Behind this window in an exhibit robot's face sits a camera that visitors shouldn't notice, yet it must see their hands. The window lies on a seat of 87.9 mm radius about a vertical axis 13 mm in front of the head's. The lens, 14 mm across, looks straight ahead at 448 mm above the table, its front 84 mm from the seat's axis. Around the face, a helmet rim comes as near as 90.6 mm to that axis; its opening is 168 mm wide and ends at 465 mm in the middle and 470 mm at the corners. The seat's supporting face ends at 480 mm. A nose shape is wanted at the lower edge. It is used indoors behind glass, carries no load, and is needed 12 times a year.

The window must be dark from outside and clear enough for a lens, so it is tinted acrylic. It curves in one direction only: a flat blank is cut to outline and bent hot over a drum, with no mould.

Rim and seat leave 2.7 mm. With a 0.1 mm bond line, a 2 mm sheet reaches a radius of 90 mm and keeps 0.6 mm from the helmet. The lens stays 4 mm behind it.

The sheet wraps 80° to each side and is about 177 mm wide, more than the opening, so its ends vanish behind the helmet. Its top at 476 mm lies at least 6 mm above the brow for the same reason.

The lower edge starts at 411 mm in front and rises at 17° toward the ears. A notch 16 mm wide and 14 mm high forms the nose. The visor is bonded to its seat, as screws would show.

The model, in FreeCAD:

```python
"""Visor."""

import math
import FreeCAD as App
import Part
from FreeCAD import Vector

FAR = 60  # reach of a cutting body
VISOR_Y, VISOR_R, VISOR_T = -13, 88, 2  # axis, inner radius, sheet
VISOR_TOP, VISOR_LOW, VISOR_SLOPE, VISOR_WRAP = 476, 411, 17, 80
NOSE_W, NOSE_Z = 16, 425

MIDDLE = VISOR_R + VISOR_T / 2  # radius of the middle of the sheet


def below(z, major, minor, drop, start, end):
    """All that lies below a rim whose height stays the same across the sheet.

    major and minor are the directions of the rim's half axes, seen from above;
    drop is the fall from the centre to the end of the major one.
    """
    centre = Vector(0, VISOR_Y, z)
    rims = []
    for radius in (VISOR_R - 2, VISOR_R + VISOR_T + 2):
        ellipse = Part.Ellipse(
            centre + major * radius - Vector(0, 0, drop),
            centre + minor * radius,
            centre,
        )
        rims.append(ellipse.toShape(math.radians(start), math.radians(end)))
    return Part.makeRuledSurface(rims[0], rims[1]).extrude(Vector(0, 0, -FAR))


# One half of the sheet, from the middle of the front to the side
inner, outer = VISOR_Y - VISOR_R, VISOR_Y - VISOR_R - VISOR_T
bottom = VISOR_LOW - 15
section = Part.Face(Part.makePolygon([
    Vector(0, inner, bottom),
    Vector(0, outer, bottom),
    Vector(0, outer, VISOR_TOP),
    Vector(0, inner, VISOR_TOP),
    Vector(0, inner, bottom),
]))
wrap = math.degrees(math.acos(VISOR_R * math.cos(math.radians(VISOR_WRAP)) / MIDDLE))
half = section.revolve(Vector(0, VISOR_Y, 0), Vector(0, 0, 1), wrap)

# The slanted lower rim
rise = MIDDLE * math.tan(math.radians(VISOR_SLOPE))
half = half.cut(below(VISOR_LOW + rise, Vector(0, -1, 0), Vector(1, 0, 0), rise, -5, 85))

# The notch for the nose
notch = 2 * VISOR_LOW - NOSE_Z
fall = MIDDLE * (NOSE_Z - notch) / NOSE_W
half = half.cut(below(NOSE_Z, Vector(1, 0, 0), Vector(0, -1, 0), fall, 80, 95))

visor = half.fuse(half.mirror(Vector(0, 0, 0), Vector(1, 0, 0))).removeSplitter()

result = visor
Part.show(result)
```
